- Holds two battery packs down on the floor of a robot's hull, and keeps them from sliding fore and aft.
- The packs lie side by side. Together they are 150 mm long (x), 200 wide (y) and 68 high, and weigh 3.8 kg. The upper and lower edges of their ends are rounded by 4 mm.
- Under them is a foam pad, 4 mm thick when free and 3 mm when squeezed.
- Datum: the floor, under the middle of the packs. Four M4 studs, 12 mm long with their heads in the floor, stand at x = ±90.3, y = ±50.
- Other stops hold the packs sideways.
- Leads cross 77 mm above the floor.
- Load: 5 g in any direction on stairs, so 186 N upward.
- Dry inside the hull; taken off to change packs.
- 30 a year.

One folded bridge does both jobs: its top presses the packs onto the foam, and its legs stop them fore and aft. It is 2 mm 5052 sheet, laser cut and bent four times, which needs no tooling.

Inside it measures 150.6 mm, 0.3 mm clear at each end. Its underside stands 71 mm above the floor, so the foam is squeezed by 1 mm and the packs can't rattle. The top, at 73 mm, stays below the leads.

It is 150 mm wide and covers 75 mm of each pack. Two windows of 110 × 44 mm lighten it and leave three bands, 62 mm in all. Under 186 N over a 150 mm span they bend with 3.5 N m, which is 84 MPa on 41 mm³, less than half of yield. The 22 mm feet have 5 mm holes, which forgive some error in the folds, and are bent first.

The model, in build123d:

```python
"""Battery strap."""

from build123d import *

BATTERY = (150, 100, 68)
BATTERY_PAD_T = 3
STRAP_T = 2
STRAP_W = 150
STRAP_FOOT = 22
X, Y, Z = Vector(1, 0, 0), Vector(0, 1, 0), Vector(0, 0, 1)
SIDES = (-1, 1)


def corners(w, h, x=0, y=0):
    return [(x + i * w / 2, y + j * h / 2) for i in (-1, 1) for j in (-1, 1)]


def lifted(points, z):
    return [(x, y, z) for x, y in points]


def at(point, axis=Z, across=None):
    """The place at a point, with its z along an axis and its x across it."""
    return Location(Plane(point, x_dir=across or (Y if abs(Vector(axis).X) > 0.9 else X), z_dir=axis))


def block(x0, x1, y0, y1, z0, z1, radius=0, axis=Axis.Z, mode=Mode.ADD):
    """A box between two corners; its edges along an axis are rounded."""
    box = Solid.make_box(x1 - x0, y1 - y0, z1 - z0, Plane((x0, y0, z0)))
    add(box.fillet(radius, box.edges().filter_by(axis)) if radius else box, mode=mode)


def spun(outline):
    """The solid that an outline of (radius, z) sweeps about z."""
    return Solid.revolve(Face(Wire.make_polygon([(r, 0, z) for r, z in outline])), 360, Axis.Z)


def stepped(start, *steps, bore=0):
    """The outline of a shaft from z = start: each step is (diameter, z of its end)."""
    outline, z = [(bore / 2, start)], start
    for d, end in steps:
        outline, z = outline + [(d / 2, z), (d / 2, end)], end
    return outline + [(bore / 2, z)]


def holes(points, axis, *steps, sink=0):
    """Holes that open toward an axis: each step is (diameter, depth of its floor); sink is the diameter of a 90 degree mouth."""
    outline = stepped(0, *[(d, -depth) for d, depth in steps])
    if sink:
        outline[1:2] = [(sink / 2, 0), (steps[0][0] / 2, (steps[0][0] - sink) / 2)]
    cutter = spun(outline)
    add([cutter.moved(at(p, axis)) for p in points], mode=Mode.SUBTRACT)


STRAP_HALF = BATTERY[0] / 2 + 0.3
STRAP_FEET = corners(2 * (STRAP_HALF + STRAP_FOOT - 7), STRAP_W - 50)


def folded(line, thick, radius, half_width):
    """Sheet folded along a line of (x, z) that is the lower face of feet and top and the inner face of the legs, with one inside radius at all bends."""
    points = [Vector(x, 0, z) for x, z in line]
    ways = [(b - a).normalized() for a, b in zip(points, points[1:])]
    normals = [Vector(-w.Z, 0, w.X) for w in ways]
    mitres = [normals[0], *[(a + b) / (1 + a.dot(b)) for a, b in zip(normals, normals[1:])], normals[-1]]
    far = [p + n * thick for p, n in zip(points, mitres)]
    face = Face(Wire.make_polygon(points + far[::-1]))
    for k in range(1, len(points) - 1):
        hollow = ways[k].dot(normals[k - 1]) > 0
        for point, r in ((points[k], radius + thick * hollow), (far[k], radius + thick * (not hollow))):
            face = face.fillet_2d(r, [face.vertices().sort_by_distance(point)[0]])
    add(Solid.extrude(face, Y * 2 * half_width).moved(Pos(0, -half_width, 0)))


STRAP_H = BATTERY_PAD_T + BATTERY[2]
STRAP_LINE = [(s * x, z) for s, way in ((-1, 1), (1, -1)) for x, z in ((STRAP_HALF + STRAP_FOOT, 0), (STRAP_HALF, 0), (STRAP_HALF, STRAP_H))[::way]]

with BuildPart() as strap:
    folded(STRAP_LINE, STRAP_T, STRAP_T, STRAP_W / 2)
    holes(lifted(STRAP_FEET, STRAP_T), Z, (5, STRAP_T))
    for s in SIDES:
        block(-55, 55, s * 33 - 22, s * 33 + 22, STRAP_H, STRAP_H + STRAP_T, 8, mode=Mode.SUBTRACT)

result = strap.part
```
